This is the inner half of a mower's wheel gearbox, 4,800 a year. Datum: the axle on the mounting face, x across, y up, in mm.

The face bolts to a side plate with a 106 hole at (0, 57) and 9 holes at (±61, 4) and (±28, −54). A 101 motor comes through the large hole and seats on the case, with a 22 spigot and M5 screws at (±20, 22) and (±20, 92).

Bearings start 3 above the face: 32 × 9 on the axle, under 2,100 N, and 26 × 8 at (30.07, 46.05), under 1,000 N. Gears of 95.4 and 55.4 diameter turn on these axes.

The cover meets the case 22 up, with 5 mm dowels at (0, 83) and (0, −57) and M5 screws at (±60, 66) and (±47, −34). Keep grease in and water out.

With 4,800 a year and this many bosses, a die pays, so the case is die cast in A380 and milled only where it must fit. The joint face, bearing seats and holes are cut in one set-up, which keeps the two shafts at their centre distance.

The chamber is 51 mm in radius round the axle and 31 mm round the second shaft, which leaves about 3 mm round each gear. A matching lobe lies on the other side. Walls are 3.5 mm at the joint face and the floor is 5 mm. The outside has 1.5 degrees of draft and the core 3.

A 124 mm round flange laps the side plate's 106 mm hole by 9 mm, so the case closes it. The bearing seats stand in rings with 4 mm walls; 2,100 N on 32 × 9 mm is only 7 MPa. The motor screws get bosses up to 11.5 mm, since the floor alone is too thin for M5 threads. Screw holes are cored first, so that little is left to drill.

The model, in CadQuery:

```python
"""Gear case."""

import math
import cadquery as cq

SIDES = (1, -1)  # signs that mirror the holes
MOTOR_RISE = 57
MOTOR_SPIGOT = 22
MOTOR_BOSS = 11.5
FAST_MODULE, MOTOR_TEETH, LAY_TEETH = 0.8, 12, 68
SLOW_MODULE, PINION_TEETH, FINAL_TEETH = 1.25, 13, 75
FAST_SPAN, SLOW_SPAN = FAST_MODULE * (MOTOR_TEETH + LAY_TEETH) / 2, SLOW_MODULE * (PINION_TEETH + FINAL_TEETH) / 2
LAY_RISE = (SLOW_SPAN**2 - FAST_SPAN**2 + MOTOR_RISE**2) / (2 * MOTOR_RISE)
LAY = (math.sqrt(SLOW_SPAN**2 - LAY_RISE**2), LAY_RISE)
ROOM_R, LOBE_R, CASE_WALL, CASE_FLOOR, FLANGE_D = 51, 31, 3.5, 5, 124
CASE_H = 22
DRAFT, CORE_DRAFT, PIN_DRAFT, CAST_R, CORE_R = 1.5, 3, 2.5, 1, 0.8
CORED, COVER_TAP, DOWEL_DRILL = 9, 13, 10  # depths from the joint face
MOUNT_BOLTS = [(s * x, y) for x, y in ((61, 4), (28, -54)) for s in SIDES]
COVER_SCREWS = [(s * x, y) for x, y in ((60, 66), (47, -34)) for s in SIDES]
DOWELS = [(0, 83), (0, -57)]
DOWEL_D = 5
MOTOR_SCREWS = [(s * 20, MOTOR_RISE + v * 35) for v in SIDES for s in SIDES]
B6000 = (10, 26, 8)
B6002 = (15, 32, 9)
SEAT_FLOOR = 3


def band(*circles):
    """The outline drawn taut round circles (x, y, r), listed anticlockwise."""
    runs = []
    for (x0, y0, r0), (x1, y1, r1) in zip(circles, circles[1:] + circles[:1]):
        a = math.atan2(y1 - y0, x1 - x0) - math.acos((r0 - r1) / math.hypot(x1 - x0, y1 - y0))
        c, s = math.cos(a), math.sin(a)
        runs.append(((x0 + r0 * c, y0 + r0 * s), (x1 + r1 * c, y1 + r1 * s)))
    path = cq.Workplane("XY").moveTo(*runs[0][0])
    for (_, end), following in zip(runs, runs[1:] + runs[:1]):
        path = path.lineTo(*end).tangentArcPoint(following[0], relative=False)
    return cq.Sketch().face(path.close().val())


def turned(*corners):
    """A half section of corners (radius, height) or (radius, height, fillet), revolved about z."""
    points = [c[:2] for c in corners]
    section = cq.Sketch().polygon(points + points[:1])
    for x, y, r in [c for c in corners if len(c) == 3]:
        section = section.reset().vertices(cq.selectors.NearestToPointSelector((x, y, 0))).fillet(r)
    return cq.Workplane("XZ").placeSketch(section.reset()).revolve(360, (0, 0, 0), (0, 1, 0))


def gear_room(grow=0):
    return band((0, 0, ROOM_R + grow), (*LAY, LOBE_R + grow), (-LAY[0], LAY[1], LOBE_R + grow))


def gearbox_outline(grow=0):
    """The joint face's outside, with the bosses of screws, dowels and mounting bolts."""
    bosses = COVER_SCREWS + DOWELS + MOUNT_BOLTS

    def is_corner(v):
        # a vertex level with the boss's centre is only the start of its circle
        return any(math.dist((v.X, v.Y), p) < 8 + grow and abs(v.Y - p[1]) > 0.1 for p in bosses)

    return (
        gear_room(CASE_WALL + grow)
        .push(COVER_SCREWS + DOWELS)
        .circle(6 + grow)
        .push(MOUNT_BOLTS)
        .circle(7.5 + grow)
        .clean()
        .reset()
        .vertices()
        .filter(is_corner)
        .fillet(3 - grow)
        .reset()
    )


def drafted(r, height, degrees):
    """The radii of a boss or core that narrows over its height."""
    return r, r - height * math.tan(math.radians(degrees)), height


def room(face, depth):
    """What the core leaves for the gears, from the joint face down."""
    return (
        cq.Workplane(cq.Plane((0, 0, face), (-1, 0, 0), (0, 0, -1)))
        .placeSketch(gear_room())
        .extrude(depth, taper=CORE_DRAFT)
        .faces("<Z")
        .edges()
        .fillet(CAST_R)
    )


def boss(r, height):
    """A round boss with its foot blended into the floor at z = 0."""
    return turned((0, -1), (r + 2 * CAST_R, -1), (r + 2 * CAST_R, 0), (r, 0, CAST_R), (drafted(r, height, CORE_DRAFT)[1], height), (0, height))


def core_pin(d, start, end):
    return turned((0, start), (d / 2, start), (drafted(d / 2, abs(end - start), PIN_DRAFT)[1], end, CORE_R), (0, end))


def bearing_seat(d, width):
    """A bearing's seat with a chamfered mouth; the middle of its floor is sunk to clear the inner ring."""
    mouth, sunk = SEAT_FLOOR + width, SEAT_FLOOR - 0.8
    return turned(
        (0, sunk),
        (d / 2 - 3.2, sunk, CORE_R),
        (d / 2 - 3, SEAT_FLOOR),
        (d / 2, SEAT_FLOOR),
        (d / 2, mouth - 0.4),
        (d / 2 + 0.4, mouth),
        (0, mouth),
    )


def blind_hole(d, depth):
    """Below z = 0, with the point of a 140 degree drill."""
    return turned((0, 0), (d / 2, 0), (d / 2, -depth), (0, -depth - d / 2 * math.tan(math.radians(20))))


def drilled(points, d, start, end):
    """Straight holes between two heights."""
    return cq.Workplane("XY", origin=(0, 0, start)).pushPoints(points).circle(d / 2).extrude(end - start)


# outside and motor flange
flange = (
    cq.Workplane(obj=cq.Solid.makeCone(*drafted(FLANGE_D / 2, CASE_FLOOR, CORE_DRAFT)))
    .rotate((0, 0, 0), (0, 0, 1), -90)
    .translate((0, MOTOR_RISE, 0))
)
case = (
    cq.Workplane("XY")
    .placeSketch(gearbox_outline(CASE_H * math.tan(math.radians(DRAFT))))
    .extrude(CASE_H, taper=DRAFT)
    .union(flange)
)

# the flange's ledge is blended into the wall, all but its rim
case = (
    case.faces("|Z")
    .filter(lambda f: abs(f.Center().z - CASE_FLOOR) < 0.01)
    .edges()
    .sort(lambda e: e.Length())[:-1]
    .fillet(CORE_R)
)
case = case.cut(room(CASE_H, CASE_H - CASE_FLOOR))

# bearings
for at, (_, seat, width) in (((0, 0), B6002), (LAY, B6000)):
    case = case.union(boss(seat / 2 + 4, SEAT_FLOOR + width - CASE_FLOOR).translate((*at, CASE_FLOOR)))
    case = case.cut(bearing_seat(seat, width).translate((*at, 0)))

# motor
for p in MOTOR_SCREWS:
    case = case.union(boss(5.5, MOTOR_BOSS - CASE_FLOOR).translate((*p, CASE_FLOOR)))
case = case.cut(drilled([(0, MOTOR_RISE)], MOTOR_SPIGOT, 0, CASE_FLOOR))
case = case.cut(drilled(MOTOR_SCREWS, 5, 0, MOTOR_BOSS))  # M5

# joint face and feet
case = case.cut(drilled(MOUNT_BOLTS, 8, 0, CASE_H))  # M8
case = case.cut(drilled(COVER_SCREWS, 4.2, 0, CASE_H))
case = case.cut(drilled(COVER_SCREWS, 5, CASE_H - COVER_TAP, CASE_H))  # M5
for p in DOWELS:
    case = case.cut(core_pin(4.4, 0, CASE_H - CORED - 2).translate((*p, 0)))
    case = case.cut(blind_hole(DOWEL_D, DOWEL_DRILL).translate((*p, CASE_H)))

result = case
```
